Design the piston for a double-acting cylinder of 16 H8 bore, hard anodised, inside a small gripper. Use its front face as datum and measure backward.

A washer and an M5 rod, with 7 mm of its end reaching in, are clamped against the front face. The washer also holds a ring magnet, 15 x 9 x 4 mm, which must lie flush with that face so that outside switches can sense it. One seal, for a 16 mm bore and a 12 mm groove floor, is 1.5 mm wide.

The front air drilling opens into the bore at up to 5.2 mm from the datum, and must always stay ahead of the seal. The cylinder's rear cap comes as near as 11.6 mm. Pressure reaches 0.7 MPa from either side, 1.05 MPa at proof, and none may leak through the rod's thread. The stroke is 3.3 mm, 150 cycles a minute.

Everything here is round about one axis, so it is turned from 6061 bar, with land, seal groove and thread in one chucking to keep them true to each other. Aluminium is light, and does not shunt the magnet's field.

From the front come a hub 8.9 mm in diameter and 4 mm long for the magnet, then a 15 mm neck that leaves 0.5 mm all round for air from the drilling. The 15.9 mm land begins 5.3 mm back, behind the drilling, with the seal's 2 mm groove in it.

The length is 11 mm, 0.6 mm short of the rear cap. A 13 mm boss, 0.5 mm high, stands on the rear face. The M5 thread is 8.3 mm deep and its drill stops at 9.5 mm, so 1.5 mm of solid metal closes the rear and the thread needs no sealing.

The model, in CadQuery:

```python
"""Piston. Origin in the rear face."""

from math import radians, tan
import cadquery as cq

THREADS = {1.6: (0.35, 1.25), 2.5: (0.45, 2.05), 3: (0.5, 2.5), 4: (0.7, 3.3), 5: (0.8, 4.2)}
DRILL_POINT = 118
MOUTH = 0.2  # chamfer at tapped holes
EDGE = 0.3  # lead-in at seats, pockets and shaft ends
BORE_D = 16  # H8, honed
SEAL_GROOVE_W = 2  # for the seal, 1.5 wide
MAGNET_D, MAGNET_BORE, MAGNET_L = 15, 9, 4
PISTON_D = BORE_D - 0.1
PISTON_L = 11
PISTON_BOSS_D, PISTON_BOSS_L = 13, 0.5
PISTON_LAND_L = 5.2
PISTON_GROOVE_Z, PISTON_GROOVE_D = 2.1, 12
PISTON_HUB_D = MAGNET_BORE - 0.1
PISTON_TAP, PISTON_DRILL = 8.3, 9.5
ROD_M = 5


def drilled(d, depth, seat_d=0, seat_depth=0, point=True, mouth=MOUTH):
    """The room of a hole from z = 0 downward: drilled d, opened to seat_d by tap or reamer, its mouth chamfered."""
    r, seat = d / 2, max(seat_d, d) / 2
    tip = r / tan(radians(DRILL_POINT / 2)) if point else 0
    step = [(seat, -seat_depth), (r, -seat_depth)] if seat > r else []
    rim = [(seat + mouth, 0), (seat, -mouth)] if mouth else [(seat, 0)]
    return (
        cq.Workplane("XZ")
        .polyline([(0, 0), *rim, *step, (r, -depth), (0, -depth - tip)])
        .close()
        .revolve(360, (0, 0), (0, 1))
    )


def tapped(m, tap_depth, drill_depth, **how):
    """The room of a blind metric thread."""
    return drilled(THREADS[m][1], drill_depth, m, tap_depth, **how)


thread = tapped(ROD_M, PISTON_TAP, PISTON_DRILL, point=False)
r, land, seat = PISTON_D / 2, PISTON_BOSS_L + PISTON_LAND_L, PISTON_L - MAGNET_L
groove = (
    cq.Workplane("XY", origin=(0, 0, PISTON_GROOVE_Z))
    .circle(BORE_D / 2)
    .circle(PISTON_GROOVE_D / 2)
    .extrude(SEAL_GROOVE_W)
)
piston = (
    cq.Workplane("XZ")
    .polyline([
        (0, 0), (PISTON_BOSS_D / 2, 0), (PISTON_BOSS_D / 2, PISTON_BOSS_L), (r - EDGE, PISTON_BOSS_L), (r, PISTON_BOSS_L + EDGE),
        (r, land - r + MAGNET_D / 2), (MAGNET_D / 2, land), (MAGNET_D / 2, seat), (PISTON_HUB_D / 2, seat),
        (PISTON_HUB_D / 2, PISTON_L - EDGE), (PISTON_HUB_D / 2 - EDGE, PISTON_L), (0, PISTON_L),
    ])
    .close()
    .revolve(360, (0, 0), (0, 1))
    .cut(groove)
    .cut(thread.translate((0, 0, PISTON_L)))
)

result = piston
```
